We hang a 4 kg laser head on a robot's tool flange and need the piece between them, 300 a year. The flange looks down and has a 62 h7 spigot 6 mm high, eight M4 threads on a 56 mm circle, the first to the right, and a 4 mm pin on the same circle, 67.5° from the right toward the front. The head hangs on an upright plate whose rear face stands 77.5 mm in front of the flange's axis; it is held by three M6 screws at 6 mm left, 12 right and 30 right of that axis, and located by 5 mm dowels at 17 left and 41 right, all 4 mm below the flange's face. The head gets knocked, and must return to the same place after it has been off.

Repeatable refitting comes first, so the piece locates on spigot and pin and the screws only clamp. It is milled from 6061 plate, with the 62 mm recess and the pin hole cut in one set-up so that they agree.

The recess is 4 mm deep, less than the spigot's 6, so the flange's end face seats before its shoulder. Below it 12 mm of plate remain for the eight M4 screws, which go in from underneath.

The outline is a disc of 40 mm radius round the flange that runs forward to a nose 72 mm wide. The nose's front face carries the M6 threads, 13 mm deep, and the dowel holes. The full thickness is 16 mm, which leaves 5 mm of metal above and below each M6; a thinner plate would be weak just where a knock on the head pulls. The piece is tumbled and anodised.

The part in FreeCAD (millimetres):

```python
"""Head adapter."""

import math
import FreeCAD as App
import Part
from FreeCAD import Vector

LEAD_IN = 0.5
PITCH = {3: 0.5, 4: 0.7, 5: 0.8, 6: 1, 8: 1.25, 10: 1.5, 12: 1.75, 16: 2, 20: 2.5, 24: 3}
TAP_DRILL = {3: 2.5, 4: 3.3, 5: 4.2, 6: 5, 8: 6.8, 10: 8.5, 12: 10.2}
CLEARANCE = {3: 3.4, 4: 4.5, 5: 5.5, 6: 6.6, 8: 9, 10: 11, 16: 18}
DRILL_POINT = math.tan(math.radians(20))  # 140 degree carbide drills
FLANGE_SPIGOT = 62
FLANGE_PCD = 56
FLANGE_PIN = 4
ADAPTER_T, ADAPTER_R, ADAPTER_SINK, ADAPTER_NOSE = 12, 40, 4, (-24, 48)
HEAD_PLATE_T = 9.53
HEAD_BACK = -87
BACK = Vector(0, 1, 0)
UP = Vector(0, 0, 1)


def ring(pcd, count, start, z):
    """Places on a bolt circle, with the angles counted as seen from below."""
    turns = [math.radians(start + 360 * k / count) for k in range(count)]
    return [Vector(pcd / 2 * math.cos(t), -pcd / 2 * math.sin(t), z) for t in turns]


def outline(points, z):
    """A face at z through corners (x, y, corner radius)."""
    turns = []
    for before, here, after in zip([points[-1], *points], points, [*points[1:], points[0]]):
        corner, radius = Vector(here[0], here[1], z), here[2]
        back = (Vector(before[0], before[1], z) - corner).normalize()
        on = (Vector(after[0], after[1], z) - corner).normalize()
        half = back.getAngle(on) / 2
        reach = radius / math.tan(half)
        middle = corner + (back + on).normalize() * (radius / math.sin(half) - radius)
        turns.append([corner + back * reach, middle, corner + on * reach])
    edges = []
    for turn, following in zip(turns, [*turns[1:], turns[0]]):
        edges.append(Part.Arc(*turn).toShape())
        edges.append(Part.LineSegment(turn[-1], following[0]).toShape())
    return Part.Face(Part.Wire(edges))


def bored(part, z, d, depth, lead=LEAD_IN):
    """A flat-bottomed bore with a lead-in chamfer."""
    part = part.cut(Part.makeCylinder(d / 2, depth, Vector(0, 0, z - depth)))
    return part.cut(Part.makeCone(d / 2, d / 2 + lead, lead, Vector(0, 0, z - lead)))


def drilled(part, places, d, depth, way):
    """Flat-ended holes that run from their places along way."""
    for place in places:
        part = part.cut(Part.makeCylinder(d / 2, depth, place, way))
    return part


def blind(part, places, d, depth, way):
    """Blind holes with a drill point."""
    for place in places:
        drill = Part.makeCylinder(d / 2, depth, place, way)
        point = Part.makeCone(d / 2, 0, d / 2 * DRILL_POINT, place + way * depth, way)
        part = part.cut(drill.fuse(point))
    return part


def tapped(part, places, d, depth, way):
    """Blind threads, drilled three pitches deeper."""
    part = blind(part, places, TAP_DRILL[d], depth + 3 * PITCH[d], way)
    return drilled(part, places, d, depth, way)


ADAPTER_BOLTS = ring(FLANGE_PCD, 8, 0, -ADAPTER_T)
ADAPTER_PIN_HOLE = ring(FLANGE_PCD, 1, 67.5, -ADAPTER_T)
ADAPTER_THREADS = [Vector(x, HEAD_BACK + HEAD_PLATE_T, (ADAPTER_SINK - ADAPTER_T) / 2) for x in (-6, 12, 30)]
ADAPTER_DOWELS = [Vector(x, HEAD_BACK + HEAD_PLATE_T, (ADAPTER_SINK - ADAPTER_T) / 2) for x in (-17, 41)]


def adapter_outline():
    left, right = ADAPTER_NOSE
    front = HEAD_BACK + HEAD_PLATE_T
    return [(left, front, 3), (right, front, 3), (ADAPTER_R, -10, 60), (ADAPTER_R, ADAPTER_R, ADAPTER_R - 1), (-ADAPTER_R, ADAPTER_R, ADAPTER_R - 1), (-ADAPTER_R, -16, 60)]


adapter = outline(adapter_outline(), -ADAPTER_T).extrude(UP * (ADAPTER_T + ADAPTER_SINK))
adapter = bored(adapter, ADAPTER_SINK, FLANGE_SPIGOT, ADAPTER_SINK)
adapter = drilled(adapter, ADAPTER_BOLTS, CLEARANCE[4], ADAPTER_T, UP)
adapter = drilled(adapter, ADAPTER_PIN_HOLE, FLANGE_PIN, ADAPTER_T, UP)
adapter = tapped(adapter, ADAPTER_THREADS, 6, 13, BACK)
adapter = blind(adapter, ADAPTER_DOWELS, 5, 9, BACK)

result = adapter.removeSplitter()
Part.show(result)
```
